- Covers a sensor board on the outside of a walking machine's shank tube. Four a year.
- Datum: d along the tube from the ankle axis, h out from the tube's face, widths from its centre line.
- Board: 44 × 68 × 1.6, centred at d 126, underside at h 8.5. Two of its M3 standoffs, at ±17, d 97, are free for the cover.
- Leads leave both long edges over 42 mm around d 126; a bus cable leaves toward the knee.
- Moving ropes, 3 mm thick, pass at h 7: 33 mm from the centre line at d 84, 41 mm at d 169.
- The ankle's cover ends at d 82.
- When the leg is set short, a plate 6 thick slides along the tube from the knee side to d 144. It is 26 wide at its tip, and widens to 28 at d 169.
- Room outward to h 55. Knocks from hands and chairs, indoors.

The ropes settle the width. At d 84 a rope's near side is 31.6 mm from the centre line, so a 58 mm housing leaves 2.6 mm. It runs from d 84 to 169, 2 mm clear of the ankle's cover.

The body is a round-backed barrel with 2 mm walls and rounded ends, so a knock glances off. It is printed in PA12 and painted; four a year do not justify a mould.

Two 8.4 mm posts reach down from the roof and press on the board at the free standoffs. One screw in each holds board and housing together, with its head sunk in a well.

The knee end has a slot 32 mm wide and 6.5 mm high. The sliding plate's tip enters it with 3 mm a side and 0.5 mm above, and passes under the board. The plate widens behind its tip, so 2 mm a side are left when it is fully in. A narrower, higher opening there lets the bus cable out. Openings 42.5 mm long in both sides pass the leads. A 3 mm bead crosses the back.

CAD program (OpenSCAD, mm):

```openscad
// Board housing. The red housing over the shank's sensor board. The outer plate's tip slides in under the board when the shank is set short.
// Origin on the ankle axis, at the tube's centre: d is -z, h is x - 22, and widths lie along y.

$fn = 144;
eps = 0.01;

TUBE_W = 44;
TUBE_WALL = 1.5;
SIDE = TUBE_W / 2;
PLATE_T = 6;
COVER_WALL = 2;
RED_R = 29;
RED_X = 38;
RED_ENDS = [[84, 16], [169, 14]];  // each end's depth and rounding
RED_BEAD_AT = 132;
RED_BEAD_W = 3;
RED_BEAD_H = 1.5;
STANDOFF_L = 10;
BOARD_T = 1.6;
BOARD_DEPTH = 126;
BOARD_HOLES = [[-17, -29], [17, -29], [-17, 29], [17, 29]];
SOCKET_PITCH = 8.5;

STANDOFF_TOP = SIDE - TUBE_WALL + STANDOFF_L;

posts = [for (i = [2, 3]) BOARD_HOLES[i] - [0, BOARD_DEPTH]];
foot = STANDOFF_TOP + BOARD_T;
bead = RED_R + RED_BEAD_H;


// Looking at the tube from outside: X across it, Y toward the ankle, Z outward.
module side_plane(x) {
    translate([x, 0, 0]) rotate([90, 0, 90]) children();
}

module screw_wells(places, foot) {
    side_plane(foot)
        for (at = places) translate(at) {
            translate([0, 0, -eps]) cylinder(d = 3.4, h = 60 + eps);
            translate([0, 0, 3]) cylinder(d = 6.2, h = 57);
        }
}

// The barrel's section across the shank, with both ends rounded.
module red_profile(wall) {
    low = RED_ENDS[0];
    high = RED_ENDS[1];
    hull()
        for (s = [-1, 1]) {
            translate([s * (RED_R - low[1]), -low[0] - low[1]]) circle(low[1] - wall);
            translate([s * (RED_R - high[1]), -high[0] + high[1]]) circle(high[1] - wall);
        }
}

// A round-backed barrel along the shank's tube; with a wall, the room inside it.
module red_body(wall) {
    base = SIDE + 0.3 - wall;
    hull() {
        side_plane(base) linear_extrude(RED_X - base) red_profile(wall);
        translate([RED_X, 0, 0]) rotate([0, 0, -90]) rotate_extrude(angle = 180)
            intersection() {
                red_profile(wall);
                translate([0, -200]) square([100, 200]);
            }
    }
}

module red_bead() {
    translate([0, 0, -RED_BEAD_AT]) linear_extrude(RED_BEAD_W, center = true)
        polygon([
            [SIDE + 0.3, -bead],
            for (i = [0 : $fn / 2]) let (a = -90 + i * 360 / $fn)
                [RED_X + bead * cos(a), bead * sin(a)],
            [SIDE + 0.3, bead]
        ]);
}

difference() {
    union() {
        difference() {
            union() {
                red_body(0);
                red_bead();
            }
            red_body(COVER_WALL);
        }
        intersection() {
            side_plane(foot)
                for (at = posts) translate(at) cylinder(r = 4.2, h = 40);
            red_body(COVER_WALL / 2);
        }
    }
    translate([SIDE, 0, -RED_ENDS[1][0]]) {
        cube([2 * (foot + 4 - SIDE), 16, 10], center = true);
        cube([2 * PLATE_T + 1, 32, 10], center = true);
    }
    for (s = [-1, 1])
        translate([SIDE, s * RED_R, -BOARD_DEPTH])
            cube([2 * (foot + 4 - SIDE), 12, 5 * SOCKET_PITCH], center = true);
    screw_wells(posts, foot);
}
```
